Wires run through the middle of a robot joint, inside a motor shaft that spins at up to 3,030 rpm. This part keeps the two apart. It turns with the joint's output at up to 180°/s and carries the magnet that reports the output's angle.

Heights are from the upper end of its seat in the output flange.

- Seat: bore Ø17.5, 6 mm deep. Below it sits a polymer bush with a Ø15 bore; the plugs that pass the bush must pass here too.
- Motor shaft: bore Ø19, from 0.5 to 86.5 mm.
- Magnet ring: its underside must rest at 91 mm. It is 2.5 mm thick with a Ø17.5 bore; the hub below it has a Ø18.06 bore and a nylon-tipped set screw.
- Wires twist and slide at both ends.
- No load beyond the magnet and the wires' drag.
- Quantity: 6,000 a year.

There is 2 mm of radius between the plugs and the spinning shaft. A Ø18 × 1.5 mm tube uses 1.5 mm of it and leaves 0.5 mm of air. With hardly any load, 6061-T6 is strong enough, and turning gives both ends true to each other.

The foot is turned to Ø17.54, which makes a press fit 0.04 mm tight in the flange, 5.9 mm long. A shoulder stops it at the right height, so nothing has to be measured in assembly. The foot ends 0.1 mm short of the bush's seat and cannot hold the bush off.

At the top, a second shoulder at 91 mm carries the magnet ring. The nose above it is Ø17.44, so the ring slips on by hand and its set screw grips the full wall below. Both mouths are rounded by 0.4 mm inside, to spare the wires' insulation.

The part in FreeCAD (millimetres):

```python
"""Large cable tube. z = 0 is the joint's origin; the brief's heights start at z = -59.5, the upper end of the seat, and run the same way up."""

import math
import FreeCAD as App
import Part
from FreeCAD import Vector

gear_face = -59
inner_seal = (11, 14, 4)
tube = (7.5, 9)
SEAL_BOSS = 3.5
TUBE_GRIP = 6
TUBE_STEP = 0.25
TIGHT = 0.02
MAGNET_Z = 31.5
MOUTH_ROUND = 0.4
LEAD_IN = 0.2


def seal_floor():
    """Level of the inner seal's seat in the output flange."""
    return gear_face + SEAL_BOSS - inner_seal[2]


def cable_tube_section():
    """Pressed into the output flange, 0.04 tight; its far end carries the output encoder's magnet. Both mouths are rounded for the wires"""
    (bore, r), shoulder, top = tube, seal_floor(), MAGNET_Z + 2.5
    foot, spigot, nose = shoulder - TUBE_GRIP + 0.1, r - TUBE_STEP + TIGHT, r - TUBE_STEP - 0.03

    outside = Part.makePolygon([Vector(x, 0, z) for x, z in (
        (bore + MOUTH_ROUND, foot),
        (spigot - LEAD_IN, foot),
        (spigot, foot + LEAD_IN),
        (spigot, shoulder),
        (r, shoulder),
        (r, MAGNET_Z),
        (nose, MAGNET_Z),
        (nose, top - LEAD_IN),
        (nose - LEAD_IN, top),
        (bore + MOUTH_ROUND, top),
    )])

    # the arcs' middles, measured from the bore and the end faces
    mid = MOUTH_ROUND * (1 - math.sqrt(0.5))
    upper_mouth = Part.Arc(
        Vector(bore + MOUTH_ROUND, 0, top),
        Vector(bore + mid, 0, top - mid),
        Vector(bore, 0, top - MOUTH_ROUND),
    ).toShape()
    inside = Part.LineSegment(
        Vector(bore, 0, top - MOUTH_ROUND),
        Vector(bore, 0, foot + MOUTH_ROUND),
    ).toShape()
    lower_mouth = Part.Arc(
        Vector(bore, 0, foot + MOUTH_ROUND),
        Vector(bore + mid, 0, foot + mid),
        Vector(bore + MOUTH_ROUND, 0, foot),
    ).toShape()

    return Part.Face(Part.Wire(outside.Edges + [upper_mouth, inside, lower_mouth]))


half = cable_tube_section()

result = half.revolve(Vector(0, 0, 0), Vector(0, 0, 1), 360)
Part.show(result)
```
